A 480 V generator set is earthed at one bar in the breaker's box. It joins the neutral, the alternator's frame and the box itself, so that an earth fault beyond the breaker trips it.

It lies on the inside of the box's steel back, which is left bare there. The back has a level row of five 11 mm holes, 45 mm apart. Take the middle one as zero. The outer two hold the bar. The two at 45 mm take M10 cable lugs, with palms 22 mm wide, on cables of 50 mm2. The middle one stays free for another earth. Conical washers 23 mm across go under the bolt heads.

There is room for 258 mm to each side, 68 mm down and 120 mm up. The highest current is a short circuit, estimated at 3.2 kA. Damp air gets in. One a set, 150 a year.

What matters is a joint that stays good for years in damp air. The bar is ETP copper, sawn from flat stock, drilled, and tinned so that neither the lugs' faces nor the one on bare steel corrode.

It is 220 x 40 x 10 mm. Five 11 mm holes match the row in the box, and the ends stand 20 mm past the outer holes. At 45 mm apart, neighbouring lugs have 23 mm between them when they lie side by side, so each can be turned toward its cable.

The holes are plain, not tapped. A lug's bolt goes through lug, bar and box wall and is locked by a nut behind, so one bolt clamps both contacts, and no thread in soft copper has to hold the pressure.

The narrowest section, beside a hole, is 29 x 10 = 290 mm2. At 3.2 kA it carries 11 A/mm2, while a 50 mm2 cable carries 64, so the bar is never the weak link.

CAD program (build123d, mm):

```python
"""Earth bar."""

from math import radians, tan
from build123d import *

X = Vector(1, 0, 0)
Y = Vector(0, 1, 0)
Z = Vector(0, 0, 1)
ADD, CUT = Mode.ADD, Mode.SUBTRACT
CLEAR = {4: 4.5, 5: 5.5, 6: 6.6, 8: 9, 10: 11, 12: 13.5, 16: 17.5}
BUS_W = 40
BUS_T = 10
BAR_EDGE = 20
EARTH_PITCH = 45


def route(points, radii, closed=False):
    """A wire through points, with its corners rounded."""
    spots, corners, edges = [Vector(p) for p in points], [], []
    for k, (p, r) in enumerate(zip(spots, radii)):
        if r and (closed or 0 < k < len(spots) - 1):
            u, v = (spots[k - 1] - p).normalized(), (spots[(k + 1) % len(spots)] - p).normalized()
            setback = r / tan(radians(u.get_angle(v)) / 2)
            corners.append((p + u * setback, -u, p + v * setback))
        else:
            corners.append((p, None, p))
    for k, (start, heading, end) in enumerate(corners):
        following = corners[(k + 1) % len(corners)][0]
        if heading is not None:
            edges.append(Edge.make_tangent_arc(start, heading, end))
        if (closed or k < len(corners) - 1) and (following - end).length > 1e-6:
            edges.append(Edge.make_line(end, following))
    return Wire(edges)


def outline(corners):
    """A sketch with these corners; a third number rounds the corner."""
    if not isinstance(corners, list):
        return corners
    return Face(route([c[:2] for c in corners], [sum(c[2:]) for c in corners], closed=True))


def oblong(u0, u1, v0, v1, r=0):
    return [(u, v, r) if r else (u, v) for u, v in ((u0, v0), (u1, v0), (u1, v1), (u0, v1))]


def centred(wide, high, r=0, u=0, v=0):
    return oblong(u - wide / 2, u + wide / 2, v - high / 2, v + high / 2, r)


def disc(d, u=0, v=0):
    return Pos(u, v) * Face(Wire.make_circle(d / 2))


def spaced(pitch, count, middle=0):
    return [middle + pitch * (k - (count - 1) / 2) for k in range(count)]


def pad(axis, start, end, *sketches, mode=ADD):
    """Extrudes sketches along an axis. They are drawn in (y, z), (x, z) or (x, y)."""
    plane = Plane(axis * start, x_dir=Y if axis == X else X, z_dir=-Y if axis == Y else axis)
    extrude([plane * outline(sketch) for sketch in sketches], end - start, dir=axis, mode=mode)


def plate(sketch, t, *cutouts, axis=Z):
    with BuildPart() as piece:
        pad(axis, 0, t, sketch)
        if cutouts:
            pad(axis, 0, t, *cutouts, mode=CUT)
    return piece.part


result = plate(centred(4 * EARTH_PITCH + 2 * BAR_EDGE, BUS_W), BUS_T, *[disc(CLEAR[10], x) for x in spaced(EARTH_PITCH, 5)])
```
